This part holds the two charging contacts at the rear of a 48 V warehouse vehicle and insulates them from the steel panel behind. Sizes are from the port's centre on the panel's face.

- Contacts: copper, 54 tall, 15 wide, 4 thick, at 10.5 mm to each side. Each has M4 screws 19 mm above and below its middle, with nuts behind, and an M5 stud at the middle.
- A 10 mm copper spacer on each stud leads 20 A to a cable behind.
- Panel: an opening 40 wide and 54 tall, and 4.5 mm holes 33 mm to each side.
- In front, 13 mm from the panel, a shroud ends in a throat 44 wide and 68 tall with 10 mm corners; it slides off aft with the shell.
- The dock's head, 30 mm square, arrives up to 3 mm aside and 10 mm high or low.
- A hot joint must not set it alight.
- 1,500 a year.

The port must insulate, stand knocks from the dock and not feed a flame, so it is moulded in PC-ABS of class V0.

It is a shallow cup, 12 mm deep with walls of 2.3 to 3.2 mm, whose mouth matches the shroud's throat. Its rim stops 1 mm short, so the shell slides off freely. The 30 mm head has 7 mm of room on each side and 19 above and below, more than its errors.

The floor is 3 mm thick and carries the contacts. Plastic creeps under a screw, and a current joint that loosens gets hot. So the floor has 13 mm holes round the studs: the 10 mm spacers pass through and bear on the copper itself. The M4 screws only hold the strips in place.

Two ears take the panel screws outside the cup. The back is flat, which gives a simple parting face, and the walls have 1° of draft outside and 5° inside.

The model, in FreeCAD:

```python
"""Charge port. A cup round two upright contacts. It is drawn lying on its back: z = 0 is the panel's face, x is up on the vehicle and z points aft."""

import math

import FreeCAD as App
import Part
from FreeCAD import Vector

SIDES = (-1, 1)  # left, right
PORT_W = 44
PORT_H = 68
PORT_R = 10
MOULD_WALL = 2.5
PORT_DEEP = 12
PORT_FLOOR = 3
PORT_SCREW_Y = 33
CONTACT_V = 10.5
CONTACT_SCREW = 19
STUD_WAY_D = 13
CLEAR = {3: 3.4, 4: 4.5, 5: 5.5, 6: 6.6, 8: 9, 10: 11}


def strip(h, w, r, z=0):
    """The outline of a rounded rectangle, h and w being half its sides."""
    x, y = h - r, w - r
    up = Vector(0, 0, 1)

    def corner(cx, cy, quarter):
        circle = Part.Circle(Vector(cx, cy, z), up, r)
        return Part.ArcOfCircle(circle, quarter * math.pi / 2, (quarter + 1) * math.pi / 2).toShape()

    def side(x0, y0, x1, y1):
        return Part.LineSegment(Vector(x0, y0, z), Vector(x1, y1, z)).toShape()

    return Part.Wire([
        side(-x, -w, x, -w),
        corner(x, -y, 3),
        side(h, -y, h, y),
        corner(x, y, 0),
        side(x, w, -x, w),
        corner(-x, y, 1),
        side(-h, y, -h, -y),
        corner(-x, -y, 2),
    ])


def tapered(h, w, r, z0, z1, draft, edge=0.0):
    """The outline drawn from z0 to z1, narrowing by the draft, with its far edges rounded."""
    inset = abs(z1 - z0) * math.tan(math.radians(draft))
    body = Part.makeLoft([strip(h, w, r, z0), strip(h - inset, w - inset, r - inset, z1)], True, True)
    if edge:
        body = body.makeFillet(edge, [e for e in body.Edges if abs(e.CenterOfMass.z - z1) < 1e-3])
    return body


def plate(size, t, r=3):
    return Part.Face(strip(size[0] / 2, size[1] / 2, r)).extrude(Vector(0, 0, t))


def rods(d, z0, z1, places=((0, 0),)):
    return [Part.makeCylinder(d / 2, z1 - z0, Vector(x, y, z0)) for x, y in places]


PORT_HOLES = [(0, s * PORT_SCREW_Y) for s in SIDES]
CONTACT_HOLES = [(a * CONTACT_SCREW, b * CONTACT_V) for b in SIDES for a in SIDES]
CONTACT_STUDS = [(0, s * CONTACT_V) for s in SIDES]


def port_holes():
    """The studs' spacers bear on the copper itself, so that no plastic lies in the current's joint."""
    return rods(CLEAR[4], 0, PORT_FLOOR, PORT_HOLES + CONTACT_HOLES) + rods(STUD_WAY_D, 0, PORT_FLOOR, CONTACT_STUDS)


def port_cup():
    return tapered(PORT_H / 2, PORT_W / 2, PORT_R, PORT_DEEP, PORT_FLOOR, 5, edge=1)


h, w = PORT_H / 2 + MOULD_WALL, PORT_W / 2 + MOULD_WALL
port = tapered(h, w, PORT_R + MOULD_WALL, 0, PORT_DEEP, draft=1)
port = port.fuse(plate((20, 2 * PORT_SCREW_Y + 14), PORT_FLOOR)).removeSplitter()
port = port.cut(port_cup())
for hole in port_holes():
    port = port.cut(hole)

result = port.removeSplitter()
Part.show(result)
```
